A polished 40 mm tube slides 80 mm up and down through an aluminium lid, and a rubber wiper keeps coolant and chips out. The wiper lies in a recess in the lid's underside, 48 across and 4 deep, open downward. Something has to hold it in there while the tube drags on it.

Centre everything on the tube. The lid has four M4 threads on a 62 circle, at 45° to its edges. The tube may run 0.5 mm off centre. Below the lid there is at least 10 mm of free height round the tube. The wiper must be replaceable with a hex key. 50 a year.

The wiper only needs a ledge under it. A 2 mm plate screwed over the recess gives one, and it is the least that can be made: a laser-cut square of 5052, the same metal family as the lid, so the wet joint doesn't corrode.

The hole is the size that matters. At 42 it stays 1 mm off the tube, twice the run-out, and still holds 3 mm of the wiper's width all round.

The square is 60 across, with corners of radius 8. That leaves 8 mm from each screw's centre to the edges. Four 4.5 holes match the lid's threads. The plate is tumbled after cutting, since a burr on the hole's edge could score the tube or cut the wiper.

The model, in CadQuery:

```python
"""Conduit keeper."""

import math
import cadquery as cq

WIPER_WALL = 4
WIPER_KEEPER_T, WIPER_KEEPER_PLAY, WIPER_SCREW_WALL = 2, 1, 7
CONDUIT = (40, 2)
CLEAR = {3: 3.4, 4: 4.5, 5: 5.5, 6: 6.6, 8: 9, 10: 11}  # clearance holes


def make_wiper_keeper(d):
    """Under the lid, round a rod of diameter d."""
    pcd = d + 2 * (WIPER_WALL + WIPER_SCREW_WALL)
    half = round(pcd / 2 * math.cos(math.radians(45))) + 8
    return (
        cq.Workplane("XY")
        .rect(2 * half, 2 * half)
        .extrude(-WIPER_KEEPER_T)
        .edges("|Z")
        .fillet(8)
        .cut(cq.Workplane("XY").circle(d / 2 + WIPER_KEEPER_PLAY).extrude(-WIPER_KEEPER_T))
        .cut(
            cq.Workplane("XY")
            .polarArray(pcd / 2, 45, 360, 4)
            .circle(CLEAR[4] / 2)
            .extrude(-WIPER_KEEPER_T)
        )
    )


result = make_wiper_keeper(CONDUIT[0])
```
